- Radiating element of a small orbiter's aerial, at about 2.3 GHz.
- Mast: silver-plated brass, 6 mm across. A 3.1 mm hole crosses its axis; the mast's axis is the datum.
- The element passes through that hole and must reach equally far on both sides.
- A second element crosses the mast 8 mm higher, at a right angle, and must not be touched.
- It needs a sound electrical joint to the mast.
- Launch: 15 g along the mast, 6 g across it.
- Free space all round; -20 to 50 °C.
- Two a year.

Frequency sets the length. Half a wave at 2.3 GHz is 300 / 2.3 / 2 = 65 mm, and a rod of real thickness resonates somewhat shorter. I take 60 mm, 0.92 of the half wave. The tuning is still to be measured.

The rod is 3 mm thick, which slides into the 3.1 mm hole and leaves a 0.05 mm gap for solder to creep into. It stands out 27 mm from the mast on each side. The crossing element is 8 mm away between centres, so 5 mm of air remains.

Brass C360 solders well and matches the mast. Silver plating keeps the surface, where the current runs, a good conductor. Each arm weighs under 4 g, so launch hardly bends it. It is stock rod sawn to length, with no further shape.

The part in OpenSCAD (millimetres):

```openscad
// Aerial arm. It lies along z with one end at z = 0; the mast's axis crosses it at z = 30.

$fn = 96;

AERIAL_ARM = 60;
AERIAL_ARM_D = 3;

module dowel(d, length) {
    cylinder(d = d, h = length);
}

module aerial_arm() {
    dowel(AERIAL_ARM_D, AERIAL_ARM);
}

aerial_arm();
```
